The closing edge of a sliding cabin door, a thin steel sheet faced with plastic, needs an upright behind it that takes the handle. Heights are from the floor. The upright fits between a guide at 300 mm and a rib at 2,090, to which it passes the door's weight, and it is welded to the sheet beside a 4 mm edge plate. The cabin's wall passes 54 behind the sheet. The handle's two M8 screws come from behind at 484 and 1,780, 49 in from the door's edge. Someone may pull on it with 300 N, and the door should give no more than 3 mm. We build 120 doors a year.

A closed tube gives the most stiffness in a 54 mm gap. I take 60 x 40 x 2 hollow section, 1,750 long, which leaves 14 to the passing wall and 40 above the guide. Held at its ends and pulled in the middle with 300 N, it bends 1.6 mm at 26 MPa.

It is sawn from S235, drilled in a jig and powder coated with the door.

The handle's screws clamp only the front wall, because tightening them across the whole tube would crush it. So the front wall has 9 mm holes, and the rear wall has 15 mm holes that let the 13 mm screw heads and the key through. Both pairs sit 15 off the tube's middle, where the handle's line falls once the edge plate is in place.

CAD program (FreeCAD, mm):

```python
"""Leaf stiffener. The handle is screwed through its front wall. z = 0 is the tube's lower end, 340 above the floor."""

import FreeCAD as App
import Part
from FreeCAD import Vector

LEAF_SPLIT_X = -156
LEAF_GAP = 4
HANDLE_X = -105
HANDLE_POST_Z = (484, 1780)
LEAF_STIFFENER = (60, 40, 2)
LEAF_STIFFENER_Z = (340, 2090)
LEAF_LIP = (4, 50)
FRONT = (0, -1, 0)
BACK = (0, 1, 0)
CLEAR = {3: 3.4, 4: 4.5, 5: 5.5, 6: 6.6, 8: 9, 10: 11, 12: 13.5, 16: 17.5}


def holes(shape, d, points, way, depth):
    return shape.cut([Part.makeCylinder(d / 2, depth, Vector(*p), Vector(*way)) for p in points])


def rounded_bar(w, h, radius, length):
    bar = Part.makeBox(w, h, length, Vector(-w / 2, -h / 2, 0))
    corners = [e for e in bar.Edges if e.BoundBox.ZLength > length / 2]
    return bar.makeFillet(radius, corners)


def hollow(section, length):
    """A length of hollow section from the origin along z."""
    w, h, wall = section
    outer = rounded_bar(w, h, 2 * wall, length)
    inner = rounded_bar(w - 2 * wall, h - 2 * wall, wall, length)
    return outer.cut(inner)


LEAF_EDGE_X = LEAF_SPLIT_X + LEAF_GAP / 2
LEAF_STIFFENER_X = LEAF_EDGE_X + LEAF_LIP[0] + LEAF_STIFFENER[0] / 2

(w, depth, wall), (low, top) = LEAF_STIFFENER, LEAF_STIFFENER_Z
tube = hollow(LEAF_STIFFENER, top - low)
for d, way in ((CLEAR[8], FRONT), (15, BACK)):
    tube = holes(tube, d, [(HANDLE_X - LEAF_STIFFENER_X, 0, z - low) for z in HANDLE_POST_Z], way, depth / 2)

result = tube
Part.show(result)
```
